This is the fork at the end of a robot's forearm, 300 a year, and every kilogram of it loads the elbow. Origin is the bend axis, along y; x points back to the forearm. The forearm's flange meets it at x = 415: Ø244, a Ø169.86 spigot, twelve M10 screws on a 218 mm circle reaching in 28 mm. A tilting head, 162 mm wide, swings between the cheeks. On the far side its reducer has a Ø160 body and a Ø190 flange seated at y = 105, with twelve M8 on 175 mm; on the near side a Ø125 × 13 bearing is seated at y = −105, with a 100 × 120 × 12 shaft seal inboard of it. To zero the bend, a Ø10 pin goes through the near cheek at x = −100 into the head. Two motors, 100 mm square and 190 mm long, lie across the body 250 mm from the axis and drive belts outside the cheeks at y = ±155. The neck carries about 1,800 N m at rest, the wrist's own weight included, and 3.4 times that at peak.

Light, hollow and full of seats: that asks for an aluminium casting. I choose A356, sand cast round two cores, one for the fork's gap and one for the motors' room.

The gap is 168 mm, 3 mm clear of the head on each side. The cheeks end at y = ±135, so each belt runs just outside a flat face that a cover can close. The motors lie one above the other, 53 mm over and under the centre line and entering from opposite sides, because 190 mm of motor leaves no room for two end to end. Hence the body widens toward the back. A hand hole in each cheek reaches the other motor's plugs.

At the neck the threads matter, since aluminium strips before the screw breaks. With 28 mm engaged an M10 should hold about 72 kN, an estimate to be tested, over its 50 kN of preload. The threads are cut 31 mm deep. The near cheek needs less metal than the far one, so it has a 34 mm pocket.

The model, in FreeCAD:

```python
"""Wrist body."""

import math
import FreeCAD as App
import Part
from FreeCAD import Vector

STOCK = 4  # on cast faces that are machined
NECK_X, NECK_D, NECK_BORE, NECK_CIRCLE = 415, 244, 170, 218
WRIST_Y, FORK_Y, NOSE_R, WRIST_BACK, WRIST_UP, WRIST_DRAFT = 135, 84, 112, 345, 126, 4
BELT_C = 250
WRIST_MOTOR_UP = 53
HAND_HOLE = (100, 80, 24)
J5_Y = 46
ZERO_D = 10
J5_ZERO_R = 100

# cycloidal reducer 1000 N m, i = 171
R5_FLANGE, R5_CIRCLE, R5_COUNT, R5_BOLT, R5_BODY = 190, 175, 12, 8, 160
R5_LOW = 59  # the lower face of the case's flange
SMALL_SQUARE = 100  # AC servo motor 400 V 2 kW
PILOT = 0.1
PITCH = {5: 0.8, 6: 1, 8: 1.25, 10: 1.5}
X, Y, Z = Vector(1, 0, 0), Vector(0, 1, 0), Vector(0, 0, 1)


def sin(degrees):
    return math.sin(math.radians(degrees))


def cos(degrees):
    return math.cos(math.radians(degrees))


def tan(degrees):
    return math.tan(math.radians(degrees))


def facing(way, x=0, y=0, z=0):
    """The placement at a point that looks along an axis. Its own x is the piece's x, or y if it looks along x."""
    across = Y if abs(way.x) > 0.9 else X
    return App.Placement(Vector(x, y, z), App.Rotation(across, way.cross(across), way, "ZXY"))


def shifted(at, x=0, y=0, z=0):
    """A placement moved along its own axes."""
    return at * App.Placement(Vector(x, y, z), App.Rotation())


def circle_of(d, count, first=0):
    return [(d / 2 * cos(first + 360 * k / count), d / 2 * sin(first + 360 * k / count)) for k in range(count)]


def corners(x, y):
    return [(x, y), (-x, y), (-x, -y), (x, -y)]


def oblong(w, h, r, x=0, y=0):
    """The corner circles of a rounded rectangle."""
    return [(x + u, y + v, r) for u, v in corners(w / 2 - r, h / 2 - r)]


def outward(a, b):
    """The angle at which a band looks outward between two circles (x, y, r)."""
    return math.degrees(math.atan2(b[1] - a[1], b[0] - a[0]) - math.acos((a[2] - b[2]) / math.dist(a[:2], b[:2])))


def wrap(circles, grow=0, z=0):
    """The wire of a band laid anticlockwise round circles (x, y, r); a negative r is a hollow."""
    normals = [outward(a, b) for a, b in zip(circles, circles[1:] + circles[:1])]

    def rim(k, angle):
        x, y, r = circles[k]
        return Vector(x + (r + grow) * cos(angle), y + (r + grow) * sin(angle), z)

    edges = []
    for k, (_, _, r) in enumerate(circles):
        start = normals[k - 1]
        sweep = (normals[k] - start) % 360 - (360 if r + grow < 0 else 0)
        edges.append(Part.Arc(rim(k, start), rim(k, start + sweep / 2), rim(k, normals[k])).toShape())
        edges.append(Part.LineSegment(rim(k, normals[k]), rim((k + 1) % len(circles), normals[k])).toShape())
    return Part.Wire(edges)


def pad(at, circles, height, draft=2, grow=0):
    """A drafted extrusion of wrapped circles."""
    base = wrap(circles, grow)
    if draft:
        part = Part.makeLoft([base, wrap(circles, grow - height * tan(draft), height)], True, True)
    else:
        part = Part.Face(base).extrude(Vector(0, 0, height))
    return part.transformed(at.toMatrix())


def turned(profile, at):
    """A profile of (radius, z), revolved about z."""
    points = [Vector(r, 0, z) for r, z in profile]
    part = Part.Face(Part.makePolygon(points + points[:1])).revolve(Vector(0, 0, 0), Z, 360)
    return part.transformed(at.toMatrix())


def holes(at, points, d, depth, thread=0, thread_depth=0):
    """Drilled holes that go in from a plane."""
    r = d / 2
    top = [(r, -thread_depth), (thread / 2, -thread_depth), (thread / 2, 1)] if thread else [(r, 1)]
    profile = [(0, -depth - r / tan(59)), (r, -depth), *top, (0, 1)]
    return [turned(profile, shifted(at, x, y)) for x, y in points]


def tapped(at, points, m, depth):
    return holes(at, points, round(m - PITCH[m], 1), depth + 3 * PITCH[m], m, depth)


def zero_hole(at, depth):
    return holes(at, [(0, 0)], ZERO_D, depth)


def seat(at, d, inner, depth=0, over=0.5, bore=False):
    """A round machined place between two diameters, from over a plane to a depth under it. A bore has a chamfered mouth."""
    r = d / 2
    mouth = [(r, -1), (r + 1.5, 0.5)] if bore else [(r, over)]
    return turned([(inner / 2, -depth), (r, -depth), *mouth, (inner / 2, over)], at)


def flat(at, w, h, depth=0, over=0.5, r=11):
    """A milled rectangle with round corners, from over a plane to a depth under it."""
    return pad(shifted(at, z=-depth), oblong(w, h, r), depth + over, 0)


WRIST_MOTOR_X = math.sqrt(BELT_C ** 2 - WRIST_MOTOR_UP ** 2)
SIDES = (-1, 1)  # near and far

NECK_POINTS = circle_of(NECK_CIRCLE, 12, 15)
WRIST_SIDE = [(0, 0, NOSE_R), (WRIST_BACK - 60, 60 - WRIST_UP, 60), (WRIST_BACK - 60, WRIST_UP - 60, 60)]
LID_POINTS = [(62, 100), (62, -100), (152, 104), (152, -104), (WRIST_BACK - 14, 0)]
PLATE_POINTS = corners(63, 28)
WRIST_POCKET, WRIST_POCKET_DEPTH = [(70, -72, 12), (138, -76, 12), (190, 0, -70), (138, 76, 12), (70, 72, 12), (0, 0, -76)], 34  # in the near cheek, under its cover
TRUNNION_BEARING_D, TRUNNION_Y = 125, 105


def wrist_motor_face(side):
    return facing(Y * side, WRIST_MOTOR_X, side * WRIST_Y, side * WRIST_MOTOR_UP)


WRIST_CUTS = [
    *[cut for side in SIDES for cut in (
        flat(facing(Y * side, 116, side * WRIST_Y), 480, 276, over=STOCK + 1),
        flat(wrist_motor_face(side), SMALL_SQUARE + 8, SMALL_SQUARE + 4, 24))],
    seat(facing(X, NECK_X), NECK_D + 6, NECK_BORE - 14, over=STOCK + 2),
]
WRIST_BORES = [
    seat(facing(Y, y=J5_Y + R5_LOW), R5_FLANGE + 2, R5_BODY - 12, over=WRIST_Y + 1 - J5_Y - R5_LOW),
    seat(facing(Y, y=J5_Y + R5_LOW), R5_BODY + PILOT, R5_BODY - 38, J5_Y + R5_LOW - FORK_Y + 1, bore=True),
    seat(facing(-Y, y=-WRIST_Y), TRUNNION_BEARING_D + PILOT, 88, WRIST_Y - TRUNNION_Y, bore=True),
    seat(facing(-Y, y=-TRUNNION_Y), 120, 82, TRUNNION_Y - FORK_Y + 1, bore=True),
    seat(facing(X, NECK_X), NECK_BORE, 132, 8, bore=True),
]
WRIST_HOLES = [
    *[hole for side in SIDES for hole in (
        tapped(facing(Y * side, y=side * WRIST_Y), LID_POINTS, 5, 12)
        + tapped(wrist_motor_face(side), PLATE_POINTS, 6, 18))],
    *tapped(facing(Y, y=J5_Y + R5_LOW), circle_of(R5_CIRCLE, R5_COUNT, 180 / R5_COUNT), R5_BOLT, 24),
    *tapped(facing(X, NECK_X), NECK_POINTS, 10, 31),
    *zero_hole(facing(-Y, -J5_ZERO_R, -WRIST_Y), WRIST_Y - FORK_Y + 2),
]


def wrist_skin():
    near, far = [pad(facing(Y * side), WRIST_SIDE, WRIST_Y + STOCK, WRIST_DRAFT, grow=(WRIST_Y + STOCK) * tan(WRIST_DRAFT)) for side in SIDES]
    skin = near.fuse(far).removeSplitter()
    skin = skin.cut(pad(facing(Y, y=-WRIST_Y - STOCK), WRIST_POCKET, WRIST_POCKET_DEPTH + STOCK, 6))
    neck = turned([(0, 290), (118, 290), (118, 335), (107, 360), (107, 368), (NECK_D / 2, 382), (NECK_D / 2, NECK_X + 2.5), (0, NECK_X + 11)], facing(X))
    return skin.fuse(neck).removeSplitter()


def wrist_rooms():
    """The gap of the fork with its two cored bores, and the motors' room"""
    bore, ledge, mouth = R5_BODY / 2 - STOCK, J5_Y + R5_LOW + STOCK, R5_FLANGE / 2 - STOCK
    gap = [pad(facing(Y * side), [(-150, 170, 10), (-150, -170, 10), (204, -170, 10), (165, 0, -40), (204, 170, 10)], FORK_Y, 1.5) for side in SIDES]
    gap.append(turned([(0, -180), (53, -180), (56, -80), (bore, 80), (bore, ledge), (mouth, ledge), (mouth - 2, 180), (0, 180)], facing(Y)))

    room = []
    inside = [(165, 0, 30), (208, -98, 14), (290, -68, 46), (290, 68, 46), (208, 98, 14)]
    for side in SIDES:
        room.append(pad(facing(Y * side), inside, WRIST_Y - 15, 3, grow=6))
        room.append(pad(shifted(wrist_motor_face(side), z=-30), oblong(96, 94, 14), 70, 2))
        room.append(pad(facing(Y * side, WRIST_MOTOR_X + 26, side * (WRIST_Y - 30), -side * WRIST_MOTOR_UP), oblong(*HAND_HOLE), 70, 2))  # to the other motor's plugs
    room.append(turned([(0, 280), (NECK_BORE / 2 - STOCK, 280), (NECK_BORE / 2 - STOCK, 470), (0, 485)], facing(X)))
    return [tools[0].multiFuse(tools[1:]).removeSplitter() for tools in (gap, room)]


wrist = wrist_skin()
for space in wrist_rooms():
    wrist = wrist.cut(space)
wrist = wrist.removeSplitter()
for cutter in WRIST_CUTS + WRIST_BORES + WRIST_HOLES:
    wrist = wrist.cut(cutter)

result = wrist.removeSplitter()
Part.show(result)
```
